- Users trim the height of a floating laboratory platform with this screw, 3 mm each way, with the instrument in place.
- Datum: the base's floor. The platform's plate is 32 mm above it without air, 35 mm at the normal level and 38 mm at the top of its travel.
- It stands upright in an aluminium valve lever, M5 x 0.8 through 6 mm. Without air and at mid-setting, the lever's upper face is at 10 mm.
- A spring, 7.5 mm outside and 6.1 mm inside, sits on the lever and keeps the screw from turning. It should be 10 mm long at mid-setting.
- On top goes an acetal pad that follows the plate: 2 mm high, with a shank 4.1 mm across and 4 mm long.
- Access is from the side, 24 mm in from the platform's edge, through a slot that starts at 23 mm. It is 2 mm high without air, 5 mm at the normal level and 8 mm at the top. The spanner has an 8 mm jaw and is 1.5 mm thick.
- Load: about 5 N from the lever.
- 900 a year.

The spanner comes in from the side through a slot whose height changes, while the screw rides up and down with the plate. So the head is a tall hexagon. I turn the screw from 8 mm brass hexagon, which runs well in an aluminium thread.

- **Head, 10 mm high:** without air it spans 20 to 30 mm above the floor, with the slot at 23 to 25. At the normal level it spans 23 to 33 and fills the slot. At the top it spans 26 to 36, and 5 mm of it still shows. The spanner always finds flats.
- **Thread, 18 mm long:** trimmed 3 mm up, the spring is 13 mm long and 5 mm of screw remains in the lever. The tip stays 2 mm off the floor without air; a much longer screw would hit it.
- **Pitch, 0.8 mm:** 3 mm of trim takes 3.75 turns, fine enough to set by hand.
- **Hole in the head, 4 mm wide and 5 mm deep:** the pad's 4.1 mm shank presses in, with 1 mm to spare below it.

The model, in OpenSCAD:

```openscad
// Height screw. Its long hexagon faces the spanner's slot at every setting.
// Upright, with z = 0 at the underside of the head: 20 mm above the base's floor without air.

$fn = 96;

PAD_SEAT = [4, 5];
SCREW_HEX = 8;
SCREW_HEAD = 10;
SCREW_L = 18;
HEIGHT_SCREW = [
    [2, -SCREW_L], [2.5, 0.5 - SCREW_L],
    [2.5, -1.4], [1.9, -1.4], [1.9, 0], [4.7, 0],
    [4.7, SCREW_HEAD - 0.4], [4, SCREW_HEAD]
];  // M5
eps = 0.01;

module half_section(outline) {
    polygon(concat(
        [[0, outline[0][1]]],
        outline,
        [[0, outline[len(outline) - 1][1]]]
    ));
}

module hexagon(across_flats) {
    circle(r = across_flats / 2 / cos(30), $fn = 6);
}

module hexagon_bar(across_flats) {
    linear_extrude(height = 100, center = true)
        hexagon(across_flats);
}

difference() {
    intersection() {
        rotate_extrude()
            half_section(HEIGHT_SCREW);
        hexagon_bar(SCREW_HEX);
    }
    translate([0, 0, SCREW_HEAD - PAD_SEAT[1]])
        cylinder(h = PAD_SEAT[1] + eps, d = PAD_SEAT[0]);
}
```
